Each arm carries one motor of a racing quadcopter. One part must serve all four corners. Crashes break arms, so a new one has to slide in without lifting the circuit boards. 8,000 a year; carbon-fibre plate is not available.

Datum: motor axis, x outward along the arm, y to its left, seen from above at the front right corner.
- Motor foot: four M3 screws on a 19 mm circle, at 45° to x. A screw head 4.7 mm across stands out of the foot on the axis and must be reached from below. It turns with the rotor, and so does the 6 mm washer under it, which lies flush with the foot.
- Two plates clamp the root inboard of x = −97. M3 screws cross it at (−104.3, −2.2), (−118.9, 5.1) and (−125.0, −2.5). The last also holds the boards and stays in place.
- The aircraft's centreline passes through (−146.4, −4.9) at 51.5° to x; a receiver fills 9 mm each side of it.
- Three motor wires lie on top under a 9 mm wide guard, x = −39 to −81.
- Thrust: 21 N upward. Mass is critical.

Bending just outside the plates decides the section. The arm is 6 mm thick and tapers from 14.6 mm wide at x = −90 to 10 mm near the motor. The stress is 21 × 90 / (14.6 × 6²/6) = 22 MPa.

Phenolic laminate bears about five times that and weighs half as much as aluminium. It is less stiff than I would like, and a hard crash will break it, so replacement matters more than strength. The taper follows the moment and still leaves room for the wire guard.

The root is forked: a 3.2 mm slot runs inward from the board screw. With the other two screws out and that one slack, the arm pulls straight outward. The root's inner edge stops 10.6 mm from the aircraft's centreline, 1.6 mm clear of the receiver.

An 8 mm eye under the motor clears the screw head, and its washer by 1 mm all round, and lets a key in. All holes are plain and go right through, so turning the arm over makes the opposite hand.

The part in build123d (millimetres):

```python
"""Arm."""

import math
from build123d import *

ARM_T = 6
M3_CLEAR = 3.2
STACK = 30.5  # flight stack pattern, M3
STACK_AT = (STACK / 2, STACK / 2)
STANDOFF_AT = (STACK / 2, 25)
ARM_SCREW_AT = (31.25, 28.3)
CORNERS = [(-1, 1), (1, 1), (1, -1), (-1, -1)]  # signs of x and y
MOTOR_AT, ARM_ANGLE = (111.5, 95), 38.5
MOTOR_BOLTS, ARM_EYE_D = 19, 8
ARM_PAD = [(-18, 5, 9), (-9, 10.6, 4.5), (0, 8.2, 9), (8.8, 11.2, 4), (15.5, 4, 12), (22, 2.2, 2)]
ARM_KNEE = (-90, 7.3, 30)
ARM_ROOT = [(10.6, 30, 2), (10.6, 13.4, 0), (13.2, 8.6, 1.5), (16.6, 8.6, 1.5)]  # about the middle of the frame


def rounded(corners, plane=Plane.XY):
    """A face from (x, y, corner radius) points."""
    bends = []
    for (ax, ay, _), (x, y, r), (bx, by, _) in zip(corners[-1:] + corners, corners, corners[1:] + corners[:1]):
        corner = Vector(x, y)
        back, ahead = (Vector(ax, ay) - corner).normalized(), (Vector(bx, by) - corner).normalized()
        half = math.acos(max(-1, back.dot(ahead))) / 2
        leg = r / math.tan(half)
        bends.append((corner + back * leg, r and corner + (back + ahead).normalized() * (r / math.sin(half) - r), corner + ahead * leg))
    edges = []
    for (start, middle, end), (following, _, _) in zip(bends, bends[1:] + bends[:1]):
        if (end - start).length > 1e-6:
            edges.append(Edge.make_three_point_arc(start, middle, end))
        edges.append(Edge.make_line(end, following))
    face = Face(Wire(edges))
    return plane * (face if face.normal_at().Z > 0 else -face)


def along(half):
    """The half on the +y side, and its mirror image."""
    return half + [(x, -y, r) for x, y, r in half[::-1] if y]


def four(at, y0=0):
    return [(sx * at[0], y0 + sy * at[1]) for sx, sy in CORNERS]


def on_arm(x, y):
    """A point of the frame, seen from the front right motor."""
    v = Vector(x - MOTOR_AT[0], y - MOTOR_AT[1]).rotate(Axis.Z, -ARM_ANGLE)
    return v.X, v.Y


MOTOR_SCREWS = four((MOTOR_BOLTS / 2 / math.sqrt(2),) * 2)

x, y = on_arm(*STACK_AT)
with BuildPart() as arm:
    with BuildSketch() as plan:
        add(rounded([ARM_KNEE, *along(ARM_PAD), *[(*on_arm(u, v), r) for u, v, r in ARM_ROOT[::-1]]]))
        with Locations((x - STACK / 4, y)):  # forked round the stack screw, so that a broken arm slides out under the boards
            SlotCenterToCenter(STACK / 2, M3_CLEAR, mode=Mode.SUBTRACT)
        fillet([v for v in plan.vertices() if v.X < x - 1 and abs(abs(v.Y - y) - M3_CLEAR / 2) < 0.01], 0.8)
    extrude(amount=ARM_T)
    Hole(ARM_EYE_D / 2)
    with Locations(*MOTOR_SCREWS, on_arm(*STANDOFF_AT), on_arm(*ARM_SCREW_AT)):
        Hole(M3_CLEAR / 2)

result = arm.part
```
